Rollers round the rim of a mower's front wheel let it slide sideways. Each has a hard core with a soft tread moulded over it. This is the core of the shorter kind.

- It turns on a fixed stainless pin, 4 mm in diameter, with no other bearing and no grease.
- The pocket in the wheel is 21.2 mm wide along the pin.
- Finished roller: 35 mm diameter at its middle, 20 mm long, its outside following the wheel's 95 mm radius. The tread needs at least 4 mm everywhere.
- The tread must not rub on the pocket's sides.
- Worst load: 180 N across the pin, when one roller takes a bump.
- Water, sand and grass juice.
- Quantity: 120,000 a year.

The hollow drum would have room for small ball bearings, but at 120,000 a year the brief allows none, so the core has to be its own bush. PA6-GF30 can run dry on a stainless pin, and the moulding needs no further work. But its glass fibres and the sand wear both pin and bore, and how fast is still to be tried in wet sand.

The mould parts across the middle, so everything tapers both ways from there. The bore is 4.2 mm in the middle and 4.4 mm at its ends. Averaged over its length, 180 N gives 180 / (4 × 20.6) = 2.2 MPa, though the middle carries more until it has worn in.

The outside is 27 mm at the middle and 24.6 mm at the ends. That leaves 4 mm or more for the tread, and the swelling in the middle keeps the tread from creeping off sideways. A 2.2 mm web joins this drum to the hub, so no wall is thick. The hub stands 0.3 mm past the drum at each end, and it touches the pocket before the tread can.

The part in FreeCAD (millimetres):

```python
"""Small roller core."""

import math
import FreeCAD as App
import Part
from FreeCAD import Vector


def tan(angle):
    return math.tan(math.radians(angle))


RIB_DRAFT = 0.6  # degrees, on ribs, bosses and bores
SMALL_ROLLER = (17.5, 10, 30)
ROLLER_PIN = 4
TREAD = 4


def side_face(profile):
    points = [Vector(x, 0, z) for x, z in profile]
    return Part.Face(Part.makePolygon(points + points[:1]))


def turned(profile, angle=360):
    """A profile of corners (r, z), turned about z."""
    return side_face(profile).revolve(Vector(0, 0, 0), Vector(0, 0, 1), angle)


def core_outline(roller):
    r, half, _ = roller
    return [(r - TREAD - 1.2, -half), (r - TREAD, 0), (r - TREAD - 1.2, half)]


roller = SMALL_ROLLER

r, half, _ = roller
drum, mouth = r - TREAD - 3, ROLLER_PIN / 2 + 0.1 + half * tan(RIB_DRAFT)
core = turned(
    [(ROLLER_PIN / 2 + 0.1, 0), (mouth, -half - 0.3), (4, -half - 0.3), (4.3, -1.1), (drum - 0.3, -1.1), (drum, -half)]
    + core_outline(roller)
    + [(drum, half), (drum - 0.3, 1.1), (4.3, 1.1), (4, half + 0.3), (mouth, half + 0.3)]
)

result = core
Part.show(result)
```
